- Job: hide the bolted joint where a stand's side rail meets its cross member, and keep dirt and toes off the screw heads. It carries no load but kicks and wiping with disinfectant.
- Datum: the rail's centreline, level with the cross member's middle.
- Rail: 40 wide, 65 high, running through.
- Cross member: 60 wide, 65 high, meeting the rail's inner side with its top level.
- End plate between them: 6 thick, reaching 86 to each side. On it stand four M8 cap heads, 8 high, at ±70 along the rail and ±11 in height.
- On the cross member, centred 113 inward, lies a pad 58 × 106 and 15 high. An upright's flange, 66 × 114, is later screwed down on it.
- Under the rail, centred 114 to the rear of the cross member's middle, lies a castor's plate, 90 along the rail and 60 across. Its top is 4 below the rail's underside, and the cover must stay above it.
- It goes on from above, before the upright, and must fit the left and right joints.
- 200 a year.

The joint is a tee with a pad on top, so the cover is a tee-shaped skin with a collar. At this size a printed cover fills much of a build, and 200 a year of one shape can carry a mould: ABS, 2.5 mm thick.

At its top the skin clears rail and cross member by 0.5 to 1 mm a side, and its ends are open so that it drops over the running rail. Beside the cross member it bulges by 18 mm. The screw heads end 34 mm from the rail's centreline and the inside of the bulge lies at about 39.

The walls that close the bulge in on the cross member run at a slant, and their inner face is shifted across the slant, to lie 2.5 mm from the outer one all along. Shifted along it, they would taper from 1.7 mm to 0.3 over their last 16 mm, too thin to mould or to take a kick, and stop 4 to 6 mm short of the cross member's sides. Now the gap there is between 1 and 2.5 mm.

The collar rises 14 mm, to 1 mm below the pad's top, and its rim turns in to 0.5 mm from the pad. The upright's flange covers that rim and traps it, so the cover needs no screws. The 1 mm is the rim's play under the flange, and the cover can lift by no more than that. A rim level with the pad's top would have none: where it stood proud of the pad, the flange would bear on plastic, which creeps, and the upright's screws would lose their pull. The skirt widens by 0.9 mm a side over its lower 56 mm, about 0.9° of draft. It ends lower outside than inside, which gives the mould a stepped parting line. It is symmetrical along the rail, so turned round it serves the other side.

The model, in CadQuery:

```python
"""Corner cover. It sits over the joint of rail and cross member; the upright's flange traps its collar."""

import cadquery as cq

RAIL_Y = 417
RAIL_H = 65
RAIL_R = 4
PAD_T = 15
CORNER_SIDE, CORNER_WALL, CORNER_DRAFT, CORNER_LOW = 23, 2.5, 1.2, -35
UPRIGHT_Y = 304

pad_y, top = UPRIGHT_Y - RAIL_Y, RAIL_H / 2


def corner_skin(wall=0.0):
    """A tee over rail and cross member, with a collar round the upright's pad."""
    def tee(z, bulge, inset):
        side, leg, ends = CORNER_SIDE - inset, 33 - inset, 132 - inset + 1.1 * wall
        a, b, r = leg + bulge, -side - bulge, 45 - bulge + inset
        shoulder, knee = 116 - 0.4 * wall, -95 + 0.43 * wall
        tip_x, tip_y = leg - 0.049 * wall * bulge, -112 - 0.4 * wall  # the last slant is shifted across itself, so that its wall keeps its thickness
        return (
            cq.Workplane("XY", origin=(0, 0, z))
            .moveTo(ends, side)
            .lineTo(ends, -side)
            .lineTo(shoulder, b)
            .lineTo(a + r, b)
            .tangentArcPoint((a, b - r), relative=False)
            .lineTo(a, knee)
            .lineTo(tip_x, tip_y)
            .lineTo(-tip_x, tip_y)
            .lineTo(-a, knee)
            .lineTo(-a, b - r)
            .tangentArcPoint((-a - r, b), relative=False)
            .lineTo(-shoulder, b)
            .lineTo(-ends, -side)
            .lineTo(-ends, side)
            .close()
            .val()
        )

    def collar(z, inset):
        return (
            cq.Sketch()
            .rect(2 * (33.2 - inset), 2 * (57 - inset))
            .vertices()
            .fillet(7 - inset)
            .moved(cq.Location(cq.Vector(0, pad_y, z)))
        )

    body = cq.Solid.makeLoft(
        [
            tee(CORNER_LOW - wall, 18, wall - CORNER_DRAFT),
            tee(21 - 0.4 * wall, 18, wall - 0.3),
            tee(top + CORNER_WALL - wall, 0.5, wall),
        ],
        True,
    )
    ring = (
        cq.Workplane("XY")
        .placeSketch(collar(top - wall, wall), collar(top + PAD_T - 1 - wall, wall + 0.3))  # 1 below the pad's top, so that the flange bears on the pad alone
        .loft(ruled=True)
    )
    return cq.Workplane(obj=body).union(ring)


def corner_room():
    """All that lies in and under a corner cover."""
    under = (
        cq.Workplane("YZ")
        .polyline([(90, -90), (90, CORNER_LOW), (0, CORNER_LOW), (-2, -24), (-110, -24), (-111, top), (-250, top), (-250, -90)])
        .close()
        .extrude(200, both=True)
    )
    return corner_skin(CORNER_WALL).union(under)


opening = (
    cq.Workplane("XY", origin=(0, pad_y, top + 5))
    .rect(2 * 29.5, 2 * 53.5)
    .extrude(60 - (top + 5))
    .edges("|Z")
    .fillet(4)
)

result = (
    corner_skin()
    .cut(corner_room())
    .edges(cq.selectors.NearestToPointSelector((0, CORNER_SIDE, top + CORNER_WALL)))
    .fillet(RAIL_R)
    .cut(opening)
)
```
